We need the piece that holds one driven wheel to the deck of a 66 kg indoor robot; 300 a year. Take the motor's mounting plane as x = 0, outward positive, and the deck's top as z = 0.

The motor is 96 mm in diameter and sits on the inner side, its axle at z = 50. It has six M4 threads, 7 deep, on an 84 mm circle, two of them level with the axle. The wheel's 44 mm hub passes inward to it. The rollers begin at x = 15.5, and the wheel's middle is at x = 35.

The deck is 6 mm steel with two 6.6 mm holes at x = 6, 76 mm apart, reached from below. Near tipping, one wheel carries 350 N. The drive gives 20 N m at peak.

The wheel stands outside its support, so its load tries to lever the foot off the deck. About the foot's inner edge that is 350 x 35 / 6 / 2 = 1,020 N per deck screw. Even if all the drive's torque came as a couple on the two screws, it would add only 20 / 0.076 = 263 N to one of them. An M6 takes 1.3 kN easily if its thread is long enough, so I tap 16 mm up into the foot.

That sets the thickness: 12 mm leaves 3 mm of metal on each side of the M6, and stays 3.5 mm short of the rollers. I mill it from 6061 plate, as a flat piece needs no bending or welding and keeps the axle square.

The 60 mm bore clears the hub by 8 mm all round. The top follows the round motor at 49 mm radius, and the sides run down to a foot 100 mm wide. The motor's screw holes are counterbored half way, so that M4x12 screws get 6 mm of thread. Tumbled and left bare.

The part in build123d (millimetres):

```python
"""Wheel bracket. Here the motor's mounting plane is x = 295 and the deck's top is z = 26; z = 0 is the floor."""

import math
from collections import namedtuple
from build123d import *

X = Vector(1, 0, 0)
Z = Vector(0, 0, 1)
CUT = Mode.SUBTRACT
PITCH = {2: 0.4, 3: 0.5, 4: 0.7, 5: 0.8, 6: 1, 8: 1.25}
CLEAR = {2: 2.4, 3: 3.4, 4: 4.5, 5: 5.5, 6: 6.6, 8: 9}
LEAD_IN = 0.3
HUB_MOTOR_PCD = 84
WHEEL_CIRCLE = 330
WHEEL_D = 152
BASE_LOW = 20
BASE_T = 6
DECK = BASE_LOW + BASE_T
BRACKET_X, BRACKET_T, BRACKET_HALF, BRACKET_FEET = WHEEL_CIRCLE - 35, 12, 50, (-38, 38)


def aim(point, way):
    return Plane(point, z_dir=way).location


def circle(d, count, first=0):
    """Evenly spaced points on a circle."""
    turns = [math.radians(first + 360 * k / count) for k in range(count)]
    return [(d / 2 * math.cos(t), d / 2 * math.sin(t)) for t in turns]


def on_x(x, spots, centre=(0, 0)):
    return [(x, centre[0] + y, centre[1] + z) for y, z in spots]


def on_z(z, spots, centre=(0, 0)):
    return [(centre[0] + x, centre[1] + y, z) for x, y in spots]


HUB_MOTOR_SIX = circle(HUB_MOTOR_PCD, 6, 30)
Hole = namedtuple("Hole", "at out d depth mouth blind")
hole_table = []  # every hole of the pieces built so far, as a drawing would list them


def boss(points, way, d, length, lead=0, mode=Mode.ADD):
    """Round bosses that rise along way, with a lead-in at the tip."""
    up = (Align.CENTER, Align.CENTER, Align.MIN)
    with Locations(*[aim(p, way) for p in points]):
        Cylinder(d / 2, length - lead, align=up, mode=mode)
        if lead:
            with Locations((0, 0, length - lead)):
                Cone(d / 2, d / 2 - lead, lead, align=up, mode=mode)


def holes(points, out, d, depth, mouth=0, blind=False):
    """Holes in a face that looks along out, countersunk to the diameter mouth."""
    hole_table.extend(Hole(Vector(p), out, d, depth, mouth, blind) for p in points)
    boss(points, -out, d, depth, mode=CUT)
    if mouth:
        with Locations(*[aim(p, -out) for p in points]):
            Cone(mouth / 2, d / 2, (mouth - d) / 2, align=(Align.CENTER, Align.CENTER, Align.MIN), mode=CUT)


def seat(point, out, d, depth):
    holes([point], out, d, depth, d + 2 * LEAD_IN)


def tapped(points, out, m, depth):
    """Blind threads, with the core hole two pitches deeper."""
    holes(points, out, m, depth, blind=True)
    boss(points, -out, m - PITCH[m], depth + 2 * PITCH[m], mode=CUT)


def lobe(centre, radius, corners, mode=Mode.ADD):
    """A circle, with tangents to the first and the last of the corners, which run anticlockwise round it."""
    def touch(p, way):
        dx, dy = p[0] - centre[0], p[1] - centre[1]
        turn = math.atan2(dy, dx) + way * math.acos(radius / math.hypot(dx, dy))
        return centre[0] + radius * math.cos(turn), centre[1] + radius * math.sin(turn)
    points = [touch(corners[0], -1), *corners, touch(corners[-1], 1)]
    arc = Edge.make_tangent_arc(points[-1], Vector(points[-1]) - Vector(points[-2]), points[0])
    add(Face(Wire([*Wire.make_polygon(points, close=False).edges(), arc])), mode=mode)


BRACKET_SCREWS = [(BRACKET_X + BRACKET_T / 2, y) for y in BRACKET_FEET]

with BuildPart() as bracket:
    with BuildSketch(Plane.YZ.offset(BRACKET_X)):
        lobe((0, WHEEL_D / 2), BRACKET_HALF - 1, [(-BRACKET_HALF, DECK), (BRACKET_HALF, DECK)])
    extrude(amount=BRACKET_T)
    face, screws = BRACKET_X + BRACKET_T, [(y, z) for z, y in HUB_MOTOR_SIX]
    seat((face, 0, WHEEL_D / 2), X, 60, BRACKET_T)
    holes(on_x(face, screws, (0, WHEEL_D / 2)), X, CLEAR[4], BRACKET_T)
    holes(on_x(face, screws, (0, WHEEL_D / 2)), X, 7.5, BRACKET_T / 2)
    tapped(on_z(DECK, BRACKET_SCREWS), -Z, 6, 16)

result = bracket.part
```
